- One layer of a servo motor's stator stack, 30.1 mm long. Datum: the axis; angles from +x, y up.
- Housing: 48 JS7 aluminium bore, shrunk on, tight to 125 °C; a 2 mm pin at 270° reaches in to 23.2 mm radius.
- Rotor: 26.06 mm across, eight poles, 8000 rpm, so the field alternates at 533 Hz.
- Twelve coils, one to a tooth, teeth every 30° from 0°. Each has 92 turns of wire, 0.37 mm over its enamel, laid by a 1 mm needle through the slot's mouth; slots get a 0.2 mm liner.
- Flux in a tooth: about 0.12 mWb.
- End caps: three 1.3 mm pegs at 22.2 mm radius, at 90°, 240° and 300°.
- The stack is welded along its outside.
- 1,032,000 a year.

At 533 Hz eddy losses call for thin sheet, so this is 0.35 mm M270-35A, 86 to a stack. A million a year belongs on a progressive die.

A tooth 3 mm wide carries 0.12 mWb / (3 x 30.1 mm) = 1.3 T, below saturation, and leaves the rest of the pitch to copper. The yoke takes half that flux and is 1.9 mm thick in the middle of a slot.

The bore is 27 mm, a gap of 0.47 mm to the rotor. Slot mouths are 1.8 mm; with the liner on both sides 1.4 mm is left for the 1 mm needle.

The outside is 48.1 mm +0.05/-0.03, at least 0.057 mm tight in the housing. Expansion takes 0.055 mm of that at 125 °C. The peg holes and the four weld notches lie behind teeth, where there is more metal than behind a slot. A notch at the bottom takes the pin with 0.1 mm of play.

The part in build123d (millimetres):

```python
"""Stator sheet."""

import math
from build123d import *

def polar(radius, degrees):
    return radius * math.cos(math.radians(degrees)), radius * math.sin(math.radians(degrees))


BORE = 48
DOWEL_D = 2
TEETH = 12
SHEET_T = 0.35
STATOR_D, STATOR_BORE = BORE + 0.1, 27  # shrunk into the housing
TOOTH_W, SHOE_BACK, YOKE_FACE, SLOT_OPENING = 3, 14.2, 21.4, 1.8
FIRST_TOOTH, HALF_SLOT = 60, 180 / TEETH
WELD_NOTCH_R, WELD_ANGLES = 0.8, (30, 150, 210, 330)
CLOCK_PIN_L = 4
CLOCK_PIN_TIP = 23.2
CLOCK_PLAY = 0.1
PEG_HOLE = 1.4
PEGS = [polar(22.2, a) for a in (90, 240, 300)]


def section(points, plane=Plane.XZ, rounded=(), radius=0):
    """A closed outline, with the corners named in rounded filleted; on the usual plane its points are (radius, z)."""
    with BuildSketch(plane) as outline:
        with BuildLine():
            Polyline(*points, close=True)
        make_face()
        if rounded:
            fillet([outline.vertices().sort_by_distance(Vector(*corner))[0] for corner in rounded], radius)
    return outline.sketch


def turn(place, degrees):
    """A place in plan, turned about the axis."""
    return polar(math.hypot(*place), degrees + math.degrees(math.atan2(place[1], place[0])))


def slot_side(inset=0, mouth=STATOR_BORE / 2 - 1):
    """Half a slot, about +x: its opening, the back of a shoe, the tooth's flank, and the yoke as far as the slot's corner."""
    gap, back, flank, yoke, half = SLOT_OPENING / 2 - inset, SHOE_BACK + inset, TOOTH_W / 2 + inset, YOKE_FACE - inset, math.radians(HALF_SLOT)
    tip = (back * math.sin(half) - gap) / math.cos(half)
    return [(mouth, gap), *(turn((x, -y), HALF_SLOT) for x, y in ((back, tip), (back, flank), (yoke, flank))), (yoke / math.cos(half), 0)]


def both_sides(side):
    return side + [(x, -y) for x, y in side[::-1] if y]


def stator_outline():
    with BuildSketch() as outline:
        Circle(STATOR_D / 2)
        Circle(STATOR_BORE / 2, mode=Mode.SUBTRACT)
        with PolarLocations(0, TEETH, FIRST_TOOTH + HALF_SLOT):
            add(section(both_sides(slot_side()), Plane.XY), mode=Mode.SUBTRACT)
        with Locations(*[polar(STATOR_D / 2, a) for a in WELD_ANGLES]):
            Circle(WELD_NOTCH_R, mode=Mode.SUBTRACT)  # the stack is lined up and welded in these
        with Locations((0, CLOCK_PLAY - CLOCK_PIN_TIP)):
            RectangleRounded(DOWEL_D + CLOCK_PLAY, CLOCK_PIN_L, 0.2, align=(Align.CENTER, Align.MAX), mode=Mode.SUBTRACT)
        with Locations(*PEGS):
            Circle(PEG_HOLE / 2, mode=Mode.SUBTRACT)
    return outline.sketch


with BuildPart() as sheet:
    extrude(stator_outline(), amount=SHEET_T)

result = sheet.part
```
